- First gear on the small motor that moves a toy's face and neck.
- Motor shaft: 1 mm, knurled, 9,000 rpm, 0.25 mN m running. Its tip is 8.8 mm from the motor's face.
- Mating wheel: nylon, 30 teeth, module 0.5, 20 degree pressure angle, profile shift -0.3, at 9.5 mm centres. Its teeth lie from 6.3 to 7.8 mm from the motor's face.
- Backlash is already taken off the wheel.
- The round chamber narrows to 6.4 mm across at its closed end, 9.1 mm from the motor's face.
- The next wheel of the train reaches 0.8 mm in under the pinion's teeth. Its upper side lies 5.8 mm from the motor's face.
- Greased once for life; it should run quietly in a talking toy.
- 100,000 a year, fitted by hand press.

Centres of 9.5 mm at module 0.5 make 38 teeth in all, so this pinion has 8. So few teeth have weak roots. A profile shift of +0.3 thickens them, and the wheel's -0.3 keeps the centres standard. The tips reach 5.3 mm across, inside the 6.4 mm chamber.

Acetal is quiet and slides well on nylon. The load is tiny: 0.25 mN m at a 2 mm pitch radius is 0.13 N on the teeth. Moulding gives finished teeth without cutting.

The pinion is 2.7 mm long and ends flush with the shaft's tip, so it covers the wheel's 1.5 mm face with 0.2 mm to spare on one side and 1.0 mm on the other. Its end toward the motor clears the next wheel by 0.3 mm, so it must not be pressed on deeper than flush. The extra length also gives the press fit more grip. The bore is 0.99 mm, and the knurl bites into it. About 1 mm of plastic remains between bore and tooth root.

The model, in build123d:

```python
"""Head pinion. Z = 0 is its end toward the motor, 6.1 mm from the motor's face; +Z points to the shaft's tip."""

import math
from build123d import *

KNURL = 0.01
MODULE = 0.5
PINION_TEETH = 8
SHIFT = 0.3
BACKLASH = 0.08
PINION_W = 2.9
HEAD_BOX = dict(face=10, out=(-31.5, 100.5), teeth=46, second=72, motor=(-28.5, 123), side=1, can=(12, 10, 20), boss=4, shaft=1, crank=90,
                posts=[(-20.8, 126.5), (-21.5, 89.5)], lugs=[(-41.5, 89.5)], dowels=[(-42.6, 109.2), (-22.3, 122.6)])


def polar(start, length, angle):
    return start[0] + length * math.cos(math.radians(angle)), start[1] + length * math.sin(math.radians(angle))


def cut(*shapes):
    add(list(shapes), mode=Mode.SUBTRACT)


def peg(a, b, d, draft=0.0):
    """A round peg or hole from a to b: d across at b, and wider toward a by its draft."""
    way = Vector(b) - Vector(a)
    plane = Plane(a, z_dir=way)
    if not draft:
        return Solid.make_cylinder(d / 2, way.length, plane)
    return Solid.make_cone(d / 2 + way.length * math.tan(math.radians(draft)), d / 2, way.length, plane)


def post(at, z0, z1, d, draft=0.0):
    return peg((*at, z0), (*at, z1), d, draft)


def gear_outline(teeth, shift):
    """Involute teeth, 20 degrees, with one tooth on +X. A wheel's are thinner and a little longer, so that a mesh keeps a contact ratio over 1 at its full play."""
    pitch, wheel = MODULE * teeth / 2, teeth > PINION_TEETH
    base, tip, root = pitch * math.cos(math.radians(20)), pitch + MODULE * (1 + shift + 0.1 * wheel), pitch - MODULE * (1.25 - shift)
    involute = lambda r: math.tan(math.acos(min(base / r, 1))) - math.acos(min(base / r, 1))
    half = lambda r: math.degrees((math.pi / 2 + 2 * shift * math.tan(math.radians(20)) - wheel * BACKLASH / MODULE) / teeth + involute(pitch) - involute(r))
    start, edges = max(base, root), []
    for k in range(teeth):
        on = lambda r, side, k=k: polar((0, 0), r, 360 * k / teeth + side * half(r))
        for side in (-1, 1):
            edges.append(Edge.make_three_point_arc(*(on(r, side) for r in (start, (start + tip) / 2, tip))))
            if root < base:
                edges.append(Edge.make_line(on(root, side), on(base, side)))
        edges += [Edge.make_line(on(tip, -1), on(tip, 1)), Edge.make_line(on(root, 1), on(root, -1, k + 1))]
    return Face(Wire(edges))


box = HEAD_BOX

with BuildPart() as part:
    with BuildSketch():
        add(gear_outline(PINION_TEETH, SHIFT))
    extrude(amount=PINION_W - 0.2)
    cut(post((0, 0), 0, PINION_W, box["shaft"] - KNURL))

result = part.part
```
